House the motor of an underwater vehicle's vertical thruster, dry, at 0.69 MPa in fresh water and 1.05 MPa in proof. The motor is 35.8 mm in diameter and 57 long, with two M3 threads 25 mm apart in its face, a 13 mm boss, and a 16 mm magnet already fixed on its shaft; it gives off up to 20 W. A plug closes the back and a cup the front, each with a 7 mm long O-ring spigot for a 36 mm bore, and two 3 mm tie rods, 23.5 mm either side of the axis, squeeze the stack with 500 N; 100 a year.

Heat decides the material. Through 2 mm of PVC, 20 W would cost nearly 40 K, and through aluminium almost nothing, so the can is turned from 6061 and anodised. The motor slides into the 36 mm bore with thermal paste in the 0.1 mm gap.

A 3 mm web, 65 mm from the back, carries the motor's face. Its 17 mm hole lets the 16 mm magnet through, so the magnet is fixed before the motor goes in and no access hole has to cross a sealing bore. The two motor screws are countersunk, because the cup's spigot sits on the web's other side.

Both mouths open to 37.4 mm over 1.9 mm, so the O-rings are squeezed gradually. The outside is 40 mm, 2 mm clear of the tie rods. The 2 mm wall sees 1.05 × 20 / 2 = 10.5 MPa at proof. Total length is 75 mm.

The part in build123d (millimetres):

```python
"""Motor can. The motor slides in with thermal paste; its magnet, already on the shaft, passes the web, so no hole crosses a sealing bore."""

from build123d import *

CLEAR = {2: 2.2, 2.5: 2.9, 3: 3.4, 3.5: 3.9, 4: 4.5}  # clearance holes
SEAL_LEAD = (0.7, 1.9)  # 20 degree lead-in of a sealing bore; its mouth is wider than the stretched O-ring
SINK = {3: 6.72, 4: 8.96}  # heads and countersinks to ISO 10642
CAN_D, CAN_BORE, CAN_Z, CAN_L = 40, 36, 11, 75
WEB_Z, WEB_T = 76, 3
MOTOR_PITCH = 25
CUP_Z = WEB_Z + WEB_T
CUP_BORE = 17
SIDES = (1, -1)  # either side of the can's axis, along x


def half_section(*corners):
    """The half section of a round piece, from (radius, z) corners."""
    with BuildSketch(Plane.XZ) as section:
        with BuildLine():
            Polyline(*corners, close=True)
        make_face()
    return section.sketch


def seal_mouth(bore, at, way):
    """Corners of a sealing bore's lead-in, from its mouth inward."""
    return [(bore / 2 + SEAL_LEAD[0], at), (bore / 2, at + way * SEAL_LEAD[1])]


MOTOR_SCREWS = [Pos(s * MOTOR_PITCH / 2, 0, CUP_Z - CAN_Z) for s in SIDES]
seats = ()

r, bore, web = CAN_D / 2, CAN_BORE / 2, WEB_Z - CAN_Z
with BuildPart() as can:
    revolve(half_section((r - 0.3, 0), (r, 0.3), *seats, (r, CAN_L - 0.3), (r - 0.3, CAN_L), *seal_mouth(CAN_BORE, CAN_L, -1),
                         (bore, web + WEB_T), (CUP_BORE / 2, web + WEB_T), (CUP_BORE / 2, web), (bore, web), *seal_mouth(CAN_BORE, 0, 1)[::-1]), Axis.Z)
    with Locations(*MOTOR_SCREWS):
        CounterSinkHole(CLEAR[3] / 2, SINK[3] / 2, counter_sink_angle=90)

result = can.part
```
